- Two lids of a fragment-proof compartment meet at a 6 mm gap that runs over side, shoulder and roof. This part stops fragments that come through it.
- The lids: 4 mm hard steel. At the seam their outer face runs through these points, as distance from the middle and height over the sill: 334/0, 334/144, 254/273, 110/356, then level across the roof and down to 254/273 on the far side.
- The front lid tapers away from the seam: its roof falls 89 mm a metre, its side moves in 68.
- The part is carried by the front lid. The rear lid shuts against it on a sponge strip, 5 mm thick and squeezed to 3.5.
- Both lids swing up about the far shoulder.
- They shut against fixed walls of the same 4 mm steel: at the sill one slopes down and inward from 334/0 to 230/-72, and at the far shoulder one runs down from 254/273 to 334/144.
- 120 a year.

A gap needs the same steel behind it as beside it, so this is 4 mm wear plate of 450 HB, laser-cut and folded. Four bends of about 30 degrees make it follow the lids' five facets, with an inside radius of 10 mm.

Its outer face lies 7.5 mm under the lids' outer face: 4 mm of lid and 3.5 mm of squeezed sponge. Because the front lid tapers inward, its roof comes down to this surface by itself 38 mm ahead of the seam's middle. The band begins there and is welded to the lid without any packing; at the side the weld bridges a gap of less than 1 mm.

To the rear it reaches 22 mm under the other lid, so a fragment that enters the gap aslant still meets steel. In all it is about 63 mm wide. Both ends stop short of the fixed walls, to swing clear of them. That leaves the last 13 mm of the gap at the sill, and the last 17 mm at the far shoulder, with none of the band behind it: alone, it doesn't stop a fragment that flies in there. So the designer of the fixed walls is asked for a tab on each, of the same 4 mm plate, 50 mm wide and centred on the gap, 31 mm long at the sill and 49 mm at the far shoulder, where its foot is cut back by up to 5 mm ahead of the gap, as the wall tapers in there with the front lid. Each is welded on inside, along its face away from the band, stands 3 mm behind the band and laps its end by 10 mm; the band lifts away from both tabs as the lid opens. Only with both tabs in place is the whole gap backed.

The price is an order of opening: the rear lid must open first and shut last.

The model, in build123d:

```python
"""Seam lap. Armour under the middle seam, welded where the tapering front lid comes down to it. The rear lid shuts on it, and so opens first.

x runs to the rear, with the seam's middle at -20; z runs up, with the sill at 902.
"""

import math
from build123d import *

ARMOUR = 4
ARMOUR_R = 10
FLOOR_Z = 830
MID_SEAM = -20
LID_X0 = -905
SECTION = ((230, FLOOR_Z), (334, 902), (334, 1046), (254, 1175), (110, 1258))
NOSE_SIDE_Y, NOSE_HEIGHTS = 274, (856, 996, 1136, 1179)
CAPSULE_NOSE = ((-1000, 1168), (-1097, 1003), (-1072, FLOOR_Z))
CAPSULE_TAIL = ((728, 1258), (908, 1196), (1012, 1046), (1012, 902), (925, FLOOR_Z))
TAPER_X, TAPER_Y, TAPER_TOP_X, TAPER_KNEE = 778, 150, 740, (942, 118, 1149)
SEAL_T = 5
SEAL_SQUEEZE = 1.5
LAP_REACH = 25
X, Y, Z = Vector(1, 0, 0), Vector(0, 1, 0), Vector(0, 0, 1)
SEAM = 0.05  # between plates that meet in a corner weld


def sin(degrees):
    return math.sin(math.radians(degrees))


def cos(degrees):
    return math.cos(math.radians(degrees))


def polar(r, angle):
    return r * cos(angle), r * sin(angle)


def plane(origin, z, x=None):
    """A plane through origin, square to z, with its x as near to the given one as it can be."""
    z = Vector(z).normalized()
    x = Vector(x) if x is not None else X if abs(z.X) < 0.9 else Y
    return Plane(Vector(origin), x - z * x.dot(z), z)


def sector(r0, r1, start, end):
    middle = (start + end) / 2
    return Face(Wire([Edge.make_line(polar(r0, start), polar(r1, start)), Edge.make_three_point_arc(polar(r1, start), polar(r1, middle), polar(r1, end)),
                      Edge.make_line(polar(r1, end), polar(r0, end)), Edge.make_three_point_arc(polar(r0, end), polar(r0, middle), polar(r0, start))]))


def through(a, b, c, inside):
    """The plane through three points, facing away from a point inside."""
    a = Vector(a)
    normal = (Vector(b) - a).cross(Vector(c) - a)
    return plane(a, normal if normal.dot(a - Vector(inside)) > 0 else -normal)


def across(a, b, inside):
    """The plane that runs across the vehicle through two (x, z) points."""
    return through((a[0], 0, a[1]), (b[0], 0, b[1]), (a[0], 1, a[1]), inside)


def both_sides(**right):
    """Planes given on the right side, and their twins on the left."""
    flip = lambda v, s: (v.X, s * v.Y, v.Z)
    return {f"{side} {name}": plane(flip(p.origin, s), flip(p.z_dir, s)) for name, p in right.items() for side, s in (("left", -1), ("right", 1))}


def before(x):
    return plane((x, 0, 0), X)


def behind(x):
    return plane((x, 0, 0), -X)


def above(z):
    return plane((0, 0, z), -Z)


def landing(face, point, along):
    """Where a line from the point meets the face, as a plane on that face."""
    point, along = Vector(point), Vector(along)
    return plane(point + along * ((face.origin - point).dot(face.z_dir) / along.dot(face.z_dir)), face.z_dir)


def clipped(corners, cut):
    depth, kept = [(p - cut.origin).dot(cut.z_dir) for p in corners], []
    for p, q, a, b in zip(corners, corners[1:] + corners[:1], depth, depth[1:] + depth[:1]):
        if a <= 1e-7:
            kept.append(p)
        if min(a, b) < -1e-7 and max(a, b) > 1e-7:
            kept.append(p + (q - p) * (a / (a - b)))
    return kept


def fold(body, chains, t, r, cuts=(), trims=None, sunk=0):
    """One blank, folded to lie on faces of a convex body.

    body: the outer faces by name; chains: faces that follow each other over a bend; cuts: planes that end the blank; trims: those that end one face only;
    sunk: how far the sheet lies under the body's faces.
    """
    r += sunk
    bends = [pair for chain in chains for pair in zip(chain, chain[1:])]
    names, flats, solids = list(dict.fromkeys(name for chain in chains for name in chain)), {}, []
    for name in names:
        face = body[name].offset(-t)
        corners = [face.from_local_coords((9000 * u, 9000 * v)) for u, v in ((-1, -1), (1, -1), (1, 1), (-1, 1))]
        for other, next_face in body.items():
            bent = (name, other) in bends or (other, name) in bends
            if other != name:
                gap = (0.3 if other in names else 2 * SEAM) * face.z_dir.cross(next_face.z_dir).length
                corners = clipped(corners, next_face.offset(-t - (r * (1 - face.z_dir.dot(next_face.z_dir)) if bent else gap)))
        for cut in [*cuts, *(trims or {}).get(name, ())]:
            corners = clipped(corners, cut)
        flats[name] = corners
        solids.append(Solid.extrude(Face(Wire.make_polygon([p - face.z_dir * sunk for p in corners])), face.z_dir * t))
    for pair in bends:
        a, b = (body[name].z_dir for name in pair)
        axis = a.cross(b).normalized()
        da, db = (body[name].origin.dot(body[name].z_dir) - t - r for name in pair)
        centre = (a * (da - db * a.dot(b)) + b * (db - da * a.dot(b))) / (1 - a.dot(b) ** 2)
        spans = [[p.dot(axis) for p in flats[name] if (p - centre - n * r).cross(axis).length < 1e-4] for name, n in zip(pair, (a, b))]
        start, end = max(map(min, spans)), min(map(max, spans))
        solids.append(Solid.extrude(Plane(centre + axis * start, a, axis) * sector(r - sunk, r - sunk + t, 0, a.get_angle(b)), axis * (end - start)))
    add(solids[0].fuse(*solids[1:], tol=1e-5) if bends else solids)


HEART = (0, 0, 1040)
BANDS = ("bilge", "side", "upper", "top")


def nose_section():
    """The half section at the nose seam: its sides stay parallel to those amidships, so that every facet is flat."""
    z1, z2, z3, z4 = NOSE_HEIGHTS
    lean = [(b[0] - a[0]) / (b[1] - a[1]) for a, b in zip(SECTION, SECTION[1:])]
    y3 = NOSE_SIDE_Y + lean[2] * (z3 - z2)
    return (NOSE_SIDE_Y - lean[0] * (z1 - FLOOR_Z), FLOOR_Z), (NOSE_SIDE_Y, z1), (NOSE_SIDE_Y, z2), (y3, z3), (y3 + lean[3] * (z4 - z3), z4)


def barrel(x, section):
    """The long facets from the middle seam to a section at x."""
    sides = {name: through((MID_SEAM, *a), (MID_SEAM, *b), (x, *c), HEART) for name, a, b, c in zip(BANDS, SECTION, SECTION[1:], section)}
    return {"floor": above(FLOOR_Z), "roof": across((MID_SEAM, SECTION[4][1]), (x, section[4][1]), HEART), **both_sides(**sides)}


FORE_BARREL, AFT_BARREL = barrel(LID_X0, nose_section()), barrel(TAPER_X, SECTION)
FORE = {**FORE_BARREL, "forehead": across(*CAPSULE_NOSE[:2], HEART), "chin": across(*CAPSULE_NOSE[1:], HEART)}
SPINE = ("nape", "back", "stern", "heel")
TAIL_X = CAPSULE_TAIL[2][0]
AFT = {**AFT_BARREL, **{name: across(a, b, HEART) for name, a, b in zip(SPINE, CAPSULE_TAIL, CAPSULE_TAIL[1:])},
       **both_sides(keel=through((TAPER_X, *SECTION[1]), (TAIL_X, TAPER_Y, SECTION[1][1]), (CAPSULE_TAIL[4][0], 80, FLOOR_Z), HEART),
                    flank=through((TAPER_X, *SECTION[1]), (TAPER_X, *SECTION[2]), (TAIL_X, TAPER_Y, SECTION[2][1]), HEART),
                    haunch=through((TAPER_X, *SECTION[2]), (TAIL_X, TAPER_Y, SECTION[2][1]), (TAPER_TOP_X, *SECTION[3]), HEART),
                    crown=through((CAPSULE_TAIL[0][0], *SECTION[4]), (TAPER_TOP_X, *SECTION[3]), TAPER_KNEE, HEART))}
LID_CHAIN = ["left side", "left upper", "left top", "roof", "right top"]
LAP_SUNK = ARMOUR + SEAL_T - SEAL_SQUEEZE
LAP_X0 = max(landing(FORE[name].offset(-ARMOUR - SEAM), AFT[name].offset(-LAP_SUNK).origin, X).origin.X for name in LID_CHAIN)


def under_middle_seam(x0, x1, t, r, sunk):
    # Both ends stop short of the fixed walls; a tab on each wall must back the gap there
    fold(AFT_BARREL, [LID_CHAIN], t, r, [behind(x0), before(x1), AFT["right upper"].offset(-ARMOUR - 9), AFT["left bilge"].offset(-ARMOUR - 11)], sunk=sunk)


with BuildPart() as part:
    under_middle_seam(LAP_X0, MID_SEAM + LAP_REACH, ARMOUR, ARMOUR_R, LAP_SUNK)

result = part.part
```
